- The moving handle of folding pliers; it also carries a screwdriver blade at its end.
- Datum: pivot axis, z = 0 in the middle of the jaw's tang, handle along -y.
- Pivot: 5.97 mm barrel, 9.6 mm long under a head 7.0 mm across and 0.8 high on the front. Its screw must close 0.2 mm beyond the barrel's end.
- Between the eyes: tang 7.0 mm thick and a spring washer 0.4 mm on each side.
- The tang's heel faces back at y = 2.8, x 5.6 to 8.3, and stops the handle.
- Detent leaf on a face at x = 6.7, z = 0: 1.6 mm rivet at y = -19.3, 1.7 mm locating hole at -22.6.
- Driver blade 2.5 mm thick, front face at z = 4.5, tip at y = -86.1, tapped M2 at (-0.8, -64.8) and (1.1, -73.5).
- Folds 176 degrees over the closed jaws, 7 mm thick. Stowed, it must stay between z = -5.1 and 6.0, and past y = -68 in front of a spring sleeve that stands up to z = 0.3.
- Squeeze: 400 N, centred 66 mm from the pivot. 30,000 a year.

The handle must straddle the jaws when folded and push on a heel when squeezed, so a channel fits both. Its web ends at y = 2.8 on the heel: 400 x 66 / 7.2 = 3.7 kN over 7 x 1.0 mm is about 520 MPa. Stainless 420 sheet of 1.0 mm at 50 HRC bears that. A progressive die forms it and the pivot is reamed in line.

The rear wall is flat at z = -4.9, 0.2 mm inside its limit. The front wall stands at 5.5, so that the driver lies against its inside, and a 0.6 mm dimple brings its eye down to the washer and sinks most of the barrel's head.

Both walls are turned in 30 degrees along the back, where the fingers pull. The relief at the start of that edge is shallow and round, because a squeeze puts it in tension.

The web stops at y = -58.2 to make way for the driver. Past it the front wall is backed only by the driver, so a squeeze there alone may leave a slight set.

The part in CadQuery (millimetres):

```python
"""Lever."""

from math import radians, sin, tan
import cadquery as cq

WEB_IN = 6.7  # pivot to the inside of a web
TOP_STOP = 2.8
BORE = 6.0
WASHER_T = 0.4
JAW_T = 7.0
RELIEF = 1.6
LEAF_PEG = 22.6
LEAF_RIVET = 19.3
RIVET_D = 1.6
RIVET_HOLE = 1.7
PEG_H = 0.5
LEVER_T, LEVER_BEND = 1.0, 1.5
DIMPLE_D, DIMPLE_H = 7.1, 0.6  # kept clear of the bend
LEVER_EYE = JAW_T / 2 + WASHER_T + LEVER_T  # pivot's middle to the outside of an eye; the rear wall is flat at this level
LEVER_FRONT = LEVER_EYE + DIMPLE_H
LEVER_X, LEVER_LOBE, REAR_LOBE, LEVER_WEB_END = WEB_IN - LEVER_BEND, 6.2, 5.3, -58.2
LEVER_BACK, BACK_ANGLE, BACK_FROM, BACK_RUN_OUT = -7, 30, -6.4, (15, 6)  # both walls are turned in under the fingers, and run out: length, last angle
BACK_X, BACK_END = LEVER_BACK + (LEVER_BEND + LEVER_T) * sin(radians(BACK_ANGLE)), {True: -65, False: -56}  # front and rear
BACK_RELIEF = [(-7.2, -2), (-4.9, BACK_FROM, 3), (-7.2, -8.6)]  # shallow and round, for a squeeze pulls on this edge
WINDOW = [(4.1, -6.0, 1.5), (-5.1, -15.2, 5), (1.3, -38.4, 1.7), (4.1, -38.4, 1.4)]
REAR_SLOT_AT, REAR_SLOT = (2.5, -23.2), (30.4, 3.2)
DRIVER_SCREWS = [(-0.8, -64.8), (1.1, -73.5)]
CLEAR = {2: 2.2, 3: 3.4}  # clearance holes for metric screws, ISO 273
LEVER_SINK = 3.7


def outline(path, corners):
    """Closed outline on a workplane; a corner's third number is its radius."""
    points = [cq.Vector(*c[:2]) for c in corners]
    for i, (corner, point) in enumerate(zip(corners, points)):
        radius = (*corner, 0)[2]
        before = (points[i - 1] - point).normalized()
        after = (points[(i + 1) % len(points)] - point).normalized()
        half = before.getAngle(after) / 2
        start = point + before * (radius / tan(half))
        path = path.lineTo(start.x, start.y) if i else path.moveTo(start.x, start.y)
        if radius:
            middle = point + (before + after).normalized() * (radius / sin(half) - radius)
            end = point + after * (radius / tan(half))
            path = path.threePointArc((middle.x, middle.y), (end.x, end.y))
    return path.close()


def lip(x, z, y0, y1, thickness, bend, angle):
    """The edge of a front wall, curled in from x on; z is the wall's outer face."""
    centre = z - thickness - bend
    return (
        cq.Workplane("YZ", origin=(x, 0, 0))
        .moveTo((y0 + y1) / 2, z - thickness / 2)
        .rect(y1 - y0, thickness)
        .revolve(angle, (0, centre), (-1, centre))
    )


def web(z0, z1, thickness, bend):
    """The web with its two bends, reaching a little into the walls."""
    wall, outside = WEB_IN - bend - 0.1, WEB_IN + thickness
    section = [
        (wall, z0), (outside, z0, bend + thickness), (outside, z1, bend + thickness), (wall, z1),
        (wall, z1 - thickness), (WEB_IN, z1 - thickness, bend), (WEB_IN, z0 + thickness, bend), (wall, z0 + thickness),
    ]
    return outline(cq.Workplane("XZ", origin=(0, TOP_STOP, 0)), section).extrude(TOP_STOP - LEVER_WEB_END)


def lever_wall(front, z):
    """The flat part of a wall of the lever, from z up."""
    plane = cq.Workplane("XY", origin=(0, 0, z))
    lobe = LEVER_LOBE if front else REAR_LOBE
    back = [(-lobe, 0), (-LEVER_LOBE, BACK_FROM), (BACK_X, BACK_FROM), (BACK_X, BACK_END[front])]
    if front:
        relief = LEVER_X - 0.5
        rest = [(-3.9, -68.6), (-2.1, -68.6, 0.7), (-2.3, -70.4, 1), (2.2, -84.9, 2.8), (6.9, -84.9, 2.6),
                (WEB_IN + LEVER_T, LEVER_WEB_END - RELIEF, 0.5), (relief, LEVER_WEB_END - RELIEF, 0.7), (relief, LEVER_WEB_END, 0.45)]
        opening = outline(plane, WINDOW).extrude(LEVER_T)
    else:
        rest = [(-4, LEVER_WEB_END, 2)]
        opening = plane.center(*REAR_SLOT_AT).slot2D(*REAR_SLOT, 90).extrude(LEVER_T)
    corners = [(LEVER_X, TOP_STOP), (0, TOP_STOP), *back, *rest, (LEVER_X, LEVER_WEB_END)]
    return (
        outline(cq.Workplane("XY", origin=(0, 0, z)), corners)
        .extrude(LEVER_T)
        .union(cq.Workplane("XY", origin=(0, 0, z)).circle(lobe).extrude(LEVER_T))
        .cut(cq.Workplane("XY").box(10 - LEVER_X, 20, 4 * LEVER_T).translate(((LEVER_X + 10) / 2, 0, z)))
        .cut(opening)
    )


def lever_lip(end, z):
    """The turned-in back of a wall, less a twisted wedge that lets it run out."""
    axis = cq.Plane(origin=(BACK_X, end - 1, z - LEVER_T - LEVER_BEND), xDir=(0, 0, 1), normal=(0, 1, 0))
    length, last = BACK_RUN_OUT
    twist = (last - BACK_ANGLE) / length
    wedge = (
        cq.Workplane(axis)
        .transformed(rotate=(0, 0, -last - twist))
        .moveTo(1.5, -2)
        .rect(5, 4)
        .twistExtrude(length + 2, twist * (length + 2))
    )
    return lip(BACK_X, z, end, BACK_FROM, LEVER_T, LEVER_BEND, BACK_ANGLE).cut(wedge)


def dimple(z):
    """Cone of the dimple, with its wide end at z."""
    cone = cq.Solid.makeCone(DIMPLE_D / 2, DIMPLE_D / 2 + DIMPLE_H, DIMPLE_H, cq.Vector(0, 0, z - DIMPLE_H))
    return cq.Workplane(obj=cone)


def web_pin(y, diameter, length):
    """Cylinder from the outside of the web inwards."""
    return cq.Workplane("YZ", origin=(WEB_IN + LEVER_T, y, 0)).circle(diameter / 2).extrude(-length)


lever = (
    lever_wall(True, LEVER_FRONT - LEVER_T)
    .union(web(-LEVER_EYE, LEVER_FRONT, LEVER_T, LEVER_BEND))
    .union(lever_wall(False, -LEVER_EYE))
    .union(lever_lip(BACK_END[True], LEVER_FRONT))
    .union(lever_lip(BACK_END[False], LEVER_EYE).mirror("XY"))
    .cut(outline(cq.Workplane("XY"), BACK_RELIEF).extrude(LEVER_FRONT, both=True))
    .union(dimple(LEVER_FRONT - LEVER_T))
    .cut(dimple(LEVER_FRONT))
    .cut(cq.Workplane("XY").circle(BORE / 2).extrude(2 * LEVER_FRONT, both=True))
)
lever = (
    lever.copyWorkplane(cq.Workplane("XY", origin=(0, 0, LEVER_FRONT)))
    .pushPoints(DRIVER_SCREWS)
    .cskHole(CLEAR[2], LEVER_SINK, 90)
)
lever = (
    lever.union(web_pin(-LEAF_PEG, RIVET_D, LEVER_T + PEG_H))
    .cut(web_pin(-LEAF_PEG, RIVET_D, PEG_H))
    .cut(web_pin(-LEAF_RIVET, RIVET_HOLE, LEVER_T))
)

result = lever
```
